Please design the push key for a belt-worn hand controller. Each controller has four alike, which makes 800 a year.

Take the inner face of the controller's lid as zero, outward positive. The key works in a round hole, 11.6 mm across, that runs from zero to the top of a guard rim at 4 mm. An elbow or a carton laid across the rim must not press it, but a gloved fingertip must. Below, on the same axis, is a switch with a 3.5 mm stem whose top lies at -4.4 mm. It needs 5 N and moves a few tenths of a millimetre. The switch height varies a little from board to board.

The next key is 18 mm away. The key must not fall out when the closed controller is held either way up. Hands will be sweaty and dusty.

At 800 small pieces a year a mould is hard to justify, so the key is sintered in PA12, many to a build.

The head is 11 mm across, which leaves 0.3 mm all round in the hole. It ends at 3 mm, 1 mm under the rim: a flat object rests on the rim, while a fingertip still reaches the key. Its top edge has a 1 mm round.

A collar, 13.5 mm across and 1.5 mm thick, lies behind the lid. It overlaps the hole by 0.95 mm a side, so the key can't come out, and it clears the neighbouring key at 18 mm.

A 5 mm stem covers the switch's 3.5 mm one and reaches down to -4.4 mm. It is plain and accessible, so it can be trimmed at assembly to suit the switch, without holding it down.

The part in build123d (millimetres):

```python
"""Key. z runs outward from the controller's back, so the lid's inner face, the brief's zero, lies at z = 31."""

from build123d import *

WALL = 2
BOARD_T = 1.6
REMOTE_H = 33
KEY_BOARD_Z = 20
KEY_D = 11
SWITCH_H = 5
KEY_RIM = 2
KEY_SUNK = 1


def turned(*profile):
    """A solid of revolution about z from (diameter, z) corners."""
    return Solid.revolve(Face(Wire.make_polygon([(d / 2, 0, z) for d, z in profile])), 360, Axis.Z)


d = KEY_D

foot, collar, top = KEY_BOARD_Z + BOARD_T + SWITCH_H, REMOTE_H - WALL, REMOTE_H + KEY_RIM - KEY_SUNK
with BuildPart() as key:
    add(turned((0, foot), (5, foot), (5, collar - 1.5), (d + 2.5, collar - 1.5), (d + 2.5, collar), (d, collar), (d, top), (0, top)))
    fillet(key.edges().group_by(Axis.Z)[-1], 1)

result = key.part
```
